A 6 g obstacle sensor shaped like a cube has to stand above a quadcopter's back, and this part carries it there. Coordinates are from the cube's upright axis, x to the left and y rearward, heights from the seat in the body. The seat is a recess of 21.6 x 29.4 mm with 2 mm corners; a moulding stub in it rises 1.2 mm at (0, 4.4). The cube's underside, about 22 x 29.5 mm with its long edges rounded by 3 mm, is at 8.5 mm. Screws of 1.7 mm come up through the body at (-5.2, -9) and (5.2, 6). Two others, with 3.2 mm heads, go up from this part into the cube at (5.7, -9.3) and (-5.7, 7.3). A four-wire ribbon with its plug passes between x = ±3.8 and y = -7.2 to -2.4. We make 200,000 aircraft a year, one each.

With only 6 g on top, the load hardly matters; height, access for screws and low mass do. So the plinth is a hollow ABS box, open below, with 1.1 mm walls and a roof 8.5 mm above the seat. The cavity also clears the moulding stub.

The foot is 21.4 x 29.2 mm and fits the recess with 0.1 mm per side, so the recess takes any sideways push. Above it the walls draw in by 0.9 mm, which sets the cube off with a shadow line.

Two bosses hang from the roof to the seat and take the body's screws in pilot holes 7.4 mm deep. The cube's screws go up through clearance holes in the roof, with their heads inside, so the cube is fixed first and no screw shows. The unequal screw positions let the plinth fit one way round only. A 7.6 x 4.8 mm window passes the ribbon.

CAD program (build123d, mm):

```python
"""Plinth. The seat in the body, the brief's height 0, is at z = 30.3 here."""

import math
from functools import cache
from build123d import *

THIN = 1.1  # walls and roof
DRAFT, RIB_DRAFT = 1.0, 0.6
PILOT = 1.35
CLEAR = 1.9
BOSS_D = 3.8
CUBE_LOW = 38.8
PLINTH_W, PLINTH_L, PLINTH_LOW, PLINTH_NECK, PLINTH_FLARE = 21.4, 29.2, 30.3, 33.6, 0.9
PLINTH_TOP_R = 0.7
CUBE_SCREWS, PLINTH_SCREWS = [(5.7, -9.3), (-5.7, 7.3)], [(-5.2, -9), (5.2, 6)]
CUBE_WINDOW = (-3.8, 3.8, -7.2, -2.4, 1)


def slope(degrees):
    return math.tan(math.radians(degrees))


def outline(corners, z, inset=0.0):
    """A closed outline at height z through corners (x, y, radius), set in by inset."""
    points = [Vector(c[0], c[1], z) for c in corners]
    hand = math.copysign(1, sum(a.cross(b).Z for a, b in zip(points, points[1:] + points[:1])))
    runs = []
    for k, corner in enumerate(corners):
        come, go = (points[k] - points[k - 1]).normalized(), (points[(k + 1) % len(points)] - points[k]).normalized()
        turn = math.atan2(come.cross(go).Z, come.dot(go))
        at = points[k] + Vector(-(come + go).Y, (come + go).X) * (hand * inset / (1 + come.dot(go)))
        if len(corner) < 3 or not corner[2]:
            runs.append([at])
            continue
        radius = max(corner[2] - inset * math.copysign(1, turn * hand), 0.3)
        leg = radius * math.tan(abs(turn) / 2)
        runs.append([at - come * leg, at + (go - come).normalized() * (radius / math.cos(turn / 2) - radius), at + go * leg])
    edges = []
    for run, following in zip(runs, runs[1:] + runs[:1]):
        if len(run) > 1:
            edges.append(Edge.make_three_point_arc(*run))
        edges.append(Edge.make_line(run[-1], following[0]))
    return Wire(edges)


def stack(corners, levels):
    """A straight loft through one outline at levels (z, inset)."""
    return Solid.make_loft([outline(corners, z, inset) for z, inset in levels], ruled=True)


def prism(corners, z0, z1, inset=0.0, draft=DRAFT):
    """An outline at z0, narrowing toward z1."""
    return stack(corners, [(z0, inset), (z1, inset + abs(z1 - z0) * slope(draft))])


def rect(x0, x1, y0, y1, radius=0):
    return [(x0, y0, radius), (x1, y0, radius), (x1, y1, radius), (x0, y1, radius)]


def centred(width, length, radius=0):
    return rect(-width / 2, width / 2, -length / 2, length / 2, radius)


def pin(x, y, d, z0, z1, draft=RIB_DRAFT):
    """A boss or a cored hole, d across at z0 and narrowing toward z1."""
    plane = Plane((x, y, z0), x_dir=(0.6, 0.8, 0), z_dir=(0, 0, math.copysign(1, z1 - z0)))
    if not draft:
        return Solid.make_cylinder(d / 2, abs(z1 - z0), plane)
    return Solid.make_cone(d / 2, d / 2 - abs(z1 - z0) * slope(draft), abs(z1 - z0), plane)


def turned(profile, x=0.0, y=0.0):
    """A body of revolution about an upright axis, from (radius, z)."""
    face = Face(Wire.make_polygon([(0.6 * r, 0.8 * r, z) for r, z in profile]))
    return Pos(x, y) * Solid.revolve(face, 360, Axis.Z)


def rounded(solid, radius, top):
    """The solid with the edges of its top or bottom face rounded."""
    return solid.fillet(radius, solid.faces().sort_by(Axis.Z)[-1 if top else 0].edges())


def plinth_body(wall=0.0):
    return stack(centred(PLINTH_W, PLINTH_L, 2 + wall), [(PLINTH_LOW - bool(wall), wall), (PLINTH_LOW + 1.4, wall + 0.05), (PLINTH_NECK, wall + PLINTH_FLARE), (CUBE_LOW - wall, wall + PLINTH_FLARE + 0.1)])


def pilot_hole(x, y, d, mouth, end):
    """A tapping screw's hole with its lead-in."""
    way, taper = math.copysign(1, end - mouth), abs(end - mouth) * slope(RIB_DRAFT) / 2
    return turned([(0, mouth - way * 0.2), (d / 2 + 0.4, mouth - way * 0.2), (d / 2 + taper, mouth + way * 0.2), (d / 2 - taper, end), (0, end)], x, y)


@cache
def make_plinth():
    with BuildPart() as plinth:
        add(rounded(plinth_body(), PLINTH_TOP_R, top=True))
        add(rounded(plinth_body(THIN), THIN / 2, top=True), mode=Mode.SUBTRACT)
        add([pin(x, y, BOSS_D, CUBE_LOW - 0.6, PLINTH_LOW) for x, y in PLINTH_SCREWS])
        add([pilot_hole(x, y, PILOT, PLINTH_LOW, CUBE_LOW - THIN) for x, y in PLINTH_SCREWS], mode=Mode.SUBTRACT)
        add([pin(x, y, CLEAR, CUBE_LOW - 2, CUBE_LOW + 1, 0) for x, y in CUBE_SCREWS] + [prism(rect(*CUBE_WINDOW), CUBE_LOW - 2, CUBE_LOW + 1, draft=0)], mode=Mode.SUBTRACT)
    return plinth.part


result = make_plinth()
```
